- The upright of a disc-handling machine's stand. It carries an overhead arm, two dials and a lift column in front, and a control cabinet behind.
- Outside section fixed by existing accessories: 150 mm wide, 200 mm deep.
- Datum: the floor. It stands on a steel base plate whose top is at 70 mm and carries the arm, whose underside is at 1,190 mm. Both close its ends.
- An air regulator of 0.4 kg sits on the left face at 660 mm, held by two M4 screws 56 mm apart on a level line, central in the depth.
- Worst load: 1.7 kN m of fore-and-aft bending at the foot, when the moving carriage runs into its end stop.
- Painted with the stand in a hot-cured coating.
- 12 a year.

With the outside fixed, only the wall is open. A 150 x 200 x 4 box tube has a section modulus of about 158,000 mm³ in the fore-and-aft direction, so 1.7 kN m gives about 11 MPa. Strength would allow less, but 4 mm also gives the regulator's M4 screws more than five turns of thread directly in the wall, with no nuts inside a closed tube.

It is S235 stock, sawn square to 1,120 mm, the distance from base plate to arm, and welded at both ends. The two M4 holes are drilled and tapped after welding, so they are placed from the finished stand. An 8 mm hole low in the right face lets the enclosed air out while the coating cures.

The model, in FreeCAD:

```python
"""Post, drawn upright: z = 0 is the base plate's top, 70 mm above the floor, and its front faces -y."""

import FreeCAD as App
import Part
from FreeCAD import Vector

BASE_TOP = 70
POST_W, POST_D, POST_FRONT, POST_WALL = 150, 200, 280, 4
ARM_BOTTOM = 1190
POST_VENT = (296, 86)
REGULATOR_Z, REGULATOR_PITCH = 660, 56
RIGHT = Vector(1, 0, 0)
LEFT = Vector(-1, 0, 0)


def both(value):
    return (-value, value)


def drill(shape, d, points, face, depth):
    """Through holes into the face with that normal."""
    cutters = [Part.makeCylinder(d / 2, depth + 2, point + face, -face) for point in points]
    return shape.cut(cutters)


def rounded_box(w, h, r, length):
    box = Part.makeBox(w, h, length, Vector(-w / 2, -h / 2, 0))
    upright = [e for e in box.Edges if e.BoundBox.ZLength > length / 2]
    return box.makeFillet(r, upright)


def box_tube(w, h, wall, length):
    outside = rounded_box(w, h, 2 * wall, length)
    inside = rounded_box(w - 2 * wall, h - 2 * wall, wall, length)
    return outside.cut(inside)


def make_post():
    post = box_tube(POST_W, POST_D, POST_WALL, ARM_BOTTOM - BASE_TOP)
    post = drill(post, 4, [Vector(-POST_W / 2, y, REGULATOR_Z - BASE_TOP) for y in both(REGULATOR_PITCH / 2)], LEFT, POST_WALL)
    post = drill(post, 8, [Vector(POST_W / 2, POST_VENT[0] - POST_FRONT - POST_D / 2, POST_VENT[1] - BASE_TOP)], RIGHT, POST_WALL)
    return post


result = make_post()
Part.show(result)
```
